We need the front closure of the shallow box under a tunnel machine's nose. It keeps muck, rebound and stray steel off the cables behind it.

Heights are from the road, widths from the centreline. The box is an 8 mm folded skirt, open to the front. Its outer faces stand at ±600, its underside at 940, and its lower corners are cut at 45°, from 1,066 on the sides to ±474 on the underside. The skirt's sides end at 1,480. Above it a 12 mm cover plate, ±610 wide, has its top at 1,610 and butts against your part from behind. Both neighbours end in one upright plane.

Expect knocks at walking pace but no rated load. Keep at least 850 mm free above the road. It lives in wet, caustic dirt. Six a year.

The neighbours end in one plane, so a single flat plate closes the box's front. It is laser-cut from 16 mm S355, welded on and painted, with no folds and no holes.

It does not close the sides. Between the skirt's top at 1,480 and the cover's underside at 1,598 a gap stays open on each side, 118 mm high and 104 mm deep, from this plate back to the deck's end plate. Muck and rebound can reach the cables through it. An 8 mm plate of that size must be welded into each gap, flush with the skirt's side, before the machine goes to work.

The plate is 1,220 mm wide and reaches from 930 to 1,610 mm above the road. That puts its edge 10 mm outside the skirt's sides and underside, and about 12 mm outside the slopes. The step gives a fillet weld a seat along the outside of the skirt, and it takes up small errors in the folds. The lower corners are cut by 130 mm at 45° to follow the skirt.

At the top the plate ends flush with the cover, which butts against its back and is welded there.

The plate weighs about 0.813 m² × 16 mm × 7.85 = 102 kg, so it goes on with a hoist. The lowest edge leaves 930 mm over the road, where 850 is asked.

The part in build123d (millimetres):

```python
"""Front guard. X runs across from the centreline, Y is the height above the road, and Z the thickness, from the plate's middle."""

import math
from build123d import *

DECK_TOP = 1610
HEAD_T = 16
GUARD_HALF = 610
GUARD_UNDER = 930
GUARD_CHAMFER = 130


def outline(rounds):
    """A face whose edge runs counter-clockwise round corners (x, y) and circles (x, y, r); a negative r is a hollow."""
    rounds = [(Vector(c[0], c[1]), c[2] if len(c) > 2 else 0) for c in rounds]
    runs = []
    for (a, ra), (b, rb) in zip(rounds, rounds[1:] + rounds[:1]):
        way = (b - a).normalized().rotate(Axis.Z, math.degrees(math.asin((ra - rb) / (b - a).length)))
        out = Vector(way.Y, -way.X)
        runs.append((a + out * ra, b + out * rb, way))
    with BuildSketch() as sketch:
        with BuildLine():
            for (start, end, way), (following, _, _) in zip(runs, runs[1:] + runs[:1]):
                Line(start, end)
                if (following - end).length > 1e-6:
                    TangentArc(end, following, tangent=way)
        make_face()
    return sketch.sketch


w, z, c = GUARD_HALF, GUARD_UNDER, GUARD_CHAMFER
with BuildPart() as guard:
    extrude(outline([(-w, z + c), (c - w, z), (w - c, z), (w, z + c), (w, DECK_TOP), (-w, DECK_TOP)]), HEAD_T / 2, both=True)

result = guard.part
```
